A servo motor's shaft turns its 20-bit encoder through this part, which has to pass on the angle without play while the two shafts sit slightly out of line and the motor's shaft grows endways with heat. Each shaft ends in a tongue 3 wide and 2.8 long, on a 10 mm shoulder at the motor and a 9 mm one at the encoder; the shoulders face each other 7.6 apart and the tongues stand at right angles. It turns at up to 3,000 rpm both ways, carries the drag of two small bearings and up to about 25 N mm to speed up and brake the encoder's glass disc and spindle at the motor's peak torque of 8.92 N m, runs hot beside a class F winding, and is needed 5,000 times a year.

Two crossed tongues call for an Oldham disc: it slides along one and across the other, so offset does not bend the encoder's spindle. A plain slot would need clearance, though, and clearance is lost angle.

I make the slots grip. Each is 6 deep in a disc 7 long, which leaves bridges only 1 mm thick, and the jaws spring on these. The lands are 2.94 wide for a 3.00 tongue, so the jaws open by 0.06 and press lightly; I estimate 10 N, still to be measured. The encoder's tongue, the shorter one, bears over 8.5, so 10 N would hold 10 x 8.5 = 85 N mm before the tongue turned between the lands, against the 25 or so that the encoder asks.

The material is PPS with 40 percent glass, which stays stiff when hot. Each mould half forms one slot, tapered 3 degrees a side so that it draws. Since taper cannot grip evenly, the lands are milled parallel afterwards, 2.8 deep.

The disc is 11 across and leaves 0.3 to each shoulder for the shaft's growth. Flared mouths guide the tongues in, as the joint is closed blind.

The part in build123d (millimetres):

```python
"""Coupling disc."""

import math
from build123d import *

LEAD_IN = 0.4
SHUT_OFF_DRAFT = 3  # on walls that run out where the halves of a tool shut on each other
TONGUE_W = 3
TONGUE_L = 2.8
COUPLING_D = 11
COUPLING_L = 7
COUPLING_FIT, COUPLING_BRIDGE, COUPLING_NECK = 0.06, 1, 2  # its jaws spring on thin bridges and grip each tongue with about 10 N
COUPLING_SLOT_ANGLE = 45  # of each slot from the gate, which lies on the free rim of a jaw
DOWN = (Align.CENTER, Align.CENTER, Align.MAX)
COUPLING_ENDS = (Rot(Z=COUPLING_SLOT_ANGLE), Rot(180, 0, COUPLING_SLOT_ANGLE))


def tan(degrees):
    return math.tan(math.radians(degrees))


def half_section(*points):
    """A profile of (radius, station) points, to be revolved about Z; a third number rounds that corner."""
    with BuildSketch(Plane.XZ) as profile:
        with BuildLine():
            Polyline(*[point[:2] for point in points], close=True)
        make_face()
        for r, z, radius in (point for point in points if len(point) == 3):
            fillet(profile.vertices().sort_by_distance((r, z, 0))[0], radius)
    return profile.sketch


def coupling_slot(length):
    """A deep slot along X from the disc's front end, as moulded: tapered, with a lead-in."""
    neck, end, mouth, lean = COUPLING_NECK / 2, COUPLING_L / 2, TONGUE_W / 2 + LEAD_IN, tan(SHUT_OFF_DRAFT)
    knee = neck + (COUPLING_L - COUPLING_BRIDGE - mouth + neck) * lean / (1 - lean)
    side = [(neck, COUPLING_BRIDGE - end), (knee, end - mouth + knee), (mouth, end)]
    with BuildPart() as slot:
        with BuildSketch(Plane.YZ):
            Polygon(*side, *[(-x, z) for x, z in reversed(side)], align=None)
        extrude(amount=length / 2, both=True)
    return slot.part


def coupling_moulding():
    """The disc with a slot from each end, at right angles to each other."""
    slot = coupling_slot(2 * COUPLING_D)
    with BuildPart() as disc:
        revolve(half_section((0, -COUPLING_L / 2), (COUPLING_D / 2 - 0.07, -COUPLING_L / 2), (COUPLING_D / 2, 0), (COUPLING_D / 2 - 0.07, COUPLING_L / 2), (0, COUPLING_L / 2)), Axis.Z)
        with Locations(*COUPLING_ENDS):
            add(slot, mode=Mode.SUBTRACT)
    return disc.part


with BuildPart() as disc:
    add(coupling_moulding())
    # Milled: the lands that grip the tongues
    with Locations(*[end * Pos(0, 0, COUPLING_L / 2) for end in COUPLING_ENDS]):
        Box(2 * COUPLING_D, TONGUE_W - COUPLING_FIT, TONGUE_L, align=DOWN, mode=Mode.SUBTRACT)

result = disc.part
```
